An insulating push rod of cast epoxy drives each contact of a 12 kV breaker from an earthed crank. This insert, cast into the rod's crank end, takes the screwed eye by which the rod's length is set. Distances count along the rod from the crank pin.

- Eye: stud M10 x 1.5, reaching to 44 mm, with a 5 mm lock nut that bears on the insert at 27 mm. The eye must be able to go 3 mm further in.
- Resin body: 26 mm across, beginning at 30 mm.
- The insert at the far end begins at 157 mm. At least 90 mm of resin must remain between the two, for 75 kV impulse.
- Load: 814 N of push while closed (1,500 N of contact force through a 38:70 lever), and a pull at each opening; 10,000 operations.
- It must not work loose in the resin.
- 3,600 a year.

The resin can't be trusted to grip a smooth plug under a load that changes direction, so the insert has a waist that the epoxy fills. It is a simple round, turned from mild steel bar and zinc-plated.

The waist holds it lengthwise only. Were the rest smooth, nothing but the resin's grip would keep it from turning when the lock nut is tightened or freed, and it could work loose. So its 16 mm land has a straight knurl of 1 mm pitch, 0.45 mm deep, from 33 to 47 mm. Even 20 N m on the nut shears the resin in the grooves with only 4 N/mm², and the buried end shields the knurl from the field.

It is 16 mm across, which leaves 5 mm of resin round it, and 36 mm long. It ends 63 mm from the crank pin, so 94 mm of resin remain to the far insert.

The M10 thread is 21 mm deep. The stud fills 17 mm of that, and the other 4 mm let the eye be screwed further in. A tap can't cut full thread to the floor of a hole, since its lead takes up to three turns, 4.5 mm. So the 8.5 mm hole for it is drilled 26 mm deep, 5 mm beyond the thread.

The waist, 12 mm across, lies beyond the thread's end, but the drilled hole runs into it and leaves 113 - 57 = 56 mm² of steel. There the push gives 814 / 56 mm² = 14.5 N/mm², so mild steel is ample. Sloping flanks lead into the waist and spare the resin sharp corners. The buried end has a 3 mm chamfer, because a sharp edge there would concentrate the electric field.

The mouth stands 3 mm out of the resin, so the lock nut bears on steel.

CAD program (FreeCAD, mm):

```python
"""Rod socket."""

import FreeCAD as App
import Part
from FreeCAD import Vector

ABOVE = Vector(0, 0, 1)
SOCKET_AT = 27
SOCKET_D = 16
SOCKET_LONG = 36
SOCKET_THREAD = 21
SOCKET_DRILL = (8.5, 26)  # diameter and depth; the tap's lead runs out beyond the thread
SOCKET_KNURL = (33, 47, 50, 0.45)  # start, end, number of grooves and their depth; it keeps the socket from turning in the resin


def turn(*points):
    """Revolves (radius, z) points about z."""
    corners = [Vector(x, 0, z) for x, z in points]
    face = Part.Face(Part.makePolygon(corners + corners[:1]))
    return Part.makeSolid(face.revolve(Vector(0, 0, 0), Vector(0, 0, 1), 360))


def socket_form(start, way):
    """The waisted outside of the socket that takes the rod end."""
    r, end = SOCKET_D / 2, SOCKET_LONG
    return [(x, start + way * z) for x, z in ((0, 0), (r, 0), (r, end - 13), (r - 2, end - 11), (r - 2, end - 8), (r, end - 6), (r, end - 3), (r - 3, end), (0, end))]


def knurl(start, end, count, deep):
    """The grooves of a straight knurl round the socket."""
    groove = [Vector(SOCKET_D / 2 - deep + x, y, start) for x, y in ((0, 0), (0.5, -0.5), (0.5, 0.5))]
    grooves = []
    for k in range(count):
        way = App.Rotation(ABOVE, 360 * (k + 0.5) / count)
        corners = [way.multVec(p) for p in groove]
        grooves.append(Part.Face(Part.makePolygon(corners + corners[:1])).extrude(Vector(0, 0, end - start)))
    return Part.makeCompound(grooves)


part = turn(*socket_form(SOCKET_AT, 1))
part = part.cut(Part.makeCylinder(10 / 2, SOCKET_THREAD, Vector(0, 0, SOCKET_AT), ABOVE))
part = part.cut(Part.makeCylinder(SOCKET_DRILL[0] / 2, SOCKET_DRILL[1], Vector(0, 0, SOCKET_AT), ABOVE))
part = part.cut(knurl(*SOCKET_KNURL))

result = part
Part.show(result)
```
